Sprinkles leave a dispenser through a round opening, 27 mm across, in an upright face 36 mm wide and 54 mm high. This part hangs over the opening, keeps damp air and insects out between servings, and must yield to a few grams of pieces pushed by an auger. The opening's centre is 20 mm above the deck on which the face stands, and one M4 screw on the centreline, 46 mm up, is there to hold it. It touches food, is washed by hand, and 400 are wanted each year.

No hinge is needed if the material itself bends. Food-grade silicone sheet, 1 mm thick, does that and washes clean.

The flap is 34 mm wide and reaches from 3 to 54 mm above the deck. It laps the 27 mm opening by about 3.5 mm at each side and below, and its foot stays 3 mm off the deck, so it swings freely. A 4.5 mm hole takes the screw.

From the screw to the opening's centre is 26 mm. With a modulus of about 2 MPa, pushing that point out by 10 mm takes 3 × 2 × 2.8 × 10/26³ = 0.01 N, the weight of one gram, so the pieces open it easily. It hangs shut rather than seals; thicker sheet would close harder but hold light sprinkles back. The outline is laser-cut with 5 mm corners, which needs no die.

CAD program (build123d, mm):

```python
"""Topping flap."""

import math
from build123d import *

CLEAR = {3: 3.4, 4: 4.5, 5: 5.5, 6: 6.6, 8: 9, 10: 11}  # clearance holes
FLAP_SCREW_Z = 46
FRONT = (0, -1, 0)
CUT = Mode.SUBTRACT


def level(z):
    """Sketch plane seen from above."""
    return Plane.XY.offset(z)


def facing(y):
    """Sketch plane seen from the front; it extrudes toward the viewer."""
    return Plane.XZ.offset(-y)


def seats(way, points):
    """Places of fasteners whose heads look along way."""
    return [Plane(origin=p, z_dir=way).location for p in points]


def outline(points):
    """A closed sketch through corners (x, y) or (x, y, radius)."""
    ends = []
    for before, p, after in zip([points[-1], *points[:-1]], points, [*points[1:], points[0]]):
        at, r = Vector(p[:2]), p[2] if len(p) > 2 else 0
        a, b = (Vector(before[:2]) - at).normalized(), (Vector(after[:2]) - at).normalized()
        half = math.radians(a.get_angle(b)) / 2
        ends.append((at + a * (r / math.tan(half)), at + (a + b).normalized() * (r / math.sin(half) - r), at + b * (r / math.tan(half))) if r > 0 else (at,))
    edges = [Edge.make_three_point_arc(*e) for e in ends if len(e) == 3]
    edges += [Edge.make_line(e[-1], f[0]) for e, f in zip(ends, ends[1:] + ends[:1]) if (e[-1] - f[0]).length > 1e-6]
    face = Face(Wire(edges))
    return Sketch([face if face.normal_at().Z > 0 else -face])


def rect(x0, x1, y0, y1, r=0):
    return outline([(x0, y0, r), (x1, y0, r), (x1, y1, r), (x0, y1, r)])


def pad(sketch, plane, amount, mode=Mode.ADD):
    extrude((plane * sketch).faces(), amount=amount, dir=plane.z_dir, mode=mode)


def bore(places, d, depth, start=0):
    """A hole under each fastener's seat, from start to depth below it."""
    add([p * Solid.make_cylinder(d / 2, depth - start, level(-depth)) for p in places], mode=CUT)


(TOPPING_FLAP_SCREW,) = seats(FRONT, [(0, -1, FLAP_SCREW_Z)])

with BuildPart() as flap:
    pad(rect(-17, 17, 3, 54, 5), facing(0), 1)
    bore([TOPPING_FLAP_SCREW], CLEAR[4], 1)

result = flap.part
```
